- Closes the outer end of a specimen airlock, lets the operator watch the specimen holder, and carries the bush of the hand rod that pushes it.
- Datum: the sealing ledge in the airlock box, at the middle of its opening.
- The opening is 172 × 37 mm. An O-ring of 2.5 mm cord lies in the ledge on a 181 × 46 mm centre line.
- The pocket round the ledge is 194 × 55 mm with 8 mm corners, and 10 mm deep. A frame with a 184 × 47 mm opening closes over it.
- The bush is 16 mm across, 7.5 mm below the middle. Its 32 mm flange bears on the vacuum side over an O-ring of 16 mm bore and 1.5 mm cord; a nut pulls from outside. The bush also carries the rod's bracket and guard rails; with the rod drawn back, its knob stands about 330 mm out from the ledge.
- Air presses inwards with 0.1 N/mm² × 181 × 46 mm = 830 N at each pumping. The hand adds up to 30 N along the rod.
- Room at 18 to 25 °C; 100 a year.

Seeing the holder asks for a clear plate, and the bush asks for one that is easily drilled. I mill it from cast acrylic sheet and leave the sheet's faces untouched, so they stay clear and smooth enough to seal.

- **Thickness:** 10 mm fills the pocket, so the frame keeps the plate in place before pumping. Cast sheet sold as 10 mm may measure anything from 8.6 to 11.4 mm, so I use only sheet that measures 9.7 to 10.0 mm: thicker holds the frame off the box, and much thinner leaves the O-ring loose. Across the 37 mm span, air bends it with 0.1 × 37²/8 = 17 N·mm per mm of width, or 6 × 17/10² = 1 MPa. Three times that at the bush's hole, where 8.8 mm is left, is about 4 MPa from air alone: low for acrylic. Should the hand press its 30 N sideways on the knob, 330 mm out, the bush rocks the plate with 10 N·m. Taken as a round plate of 37 mm with a stiff middle, that adds about 13 MPa. The 17 MPa in all is a quarter of cast acrylic's strength of 70 MPa, so the plate holds.
- **Outline:** 193.5 × 54.5 mm leaves 0.25 mm a side in the pocket, since acrylic expands more than the metal round it.
- **Bush:** the hole is 16.1 mm. A recess 20 mm across and 1.15 mm deep on the vacuum side holds the 1.5 mm cord and squeezes it by 23%.

The model, in CadQuery:

```python
"""Airlock window, in the microscope's coordinates: x points out of the airlock, z up.

The middle of the sealing ledge's opening is at (404, 0, 930.5).
"""

import cadquery as cq

GROOVE_DEEP = 0.77
ROD_Z = 923
AIRLOCK_X = (275, 414)
AIRLOCK_Z = (893, 968)
WINDOW_T = 10

AIRLOCK_MIDDLE, WINDOW_X = sum(AIRLOCK_Z) / 2, AIRLOCK_X[1] - WINDOW_T

window = (
    cq.Workplane("YZ", origin=(WINDOW_X, 0, AIRLOCK_MIDDLE))
    .rect(193.5, 54.5)
    .extrude(WINDOW_T)
    .edges("|X")
    .fillet(8)
    .faces("<X")
    .workplane(origin=(WINDOW_X, 0, ROD_Z))
    .cboreHole(16.1, 20, 1.5 * GROOVE_DEEP)  # for the bush's O-ring
)

result = window
```
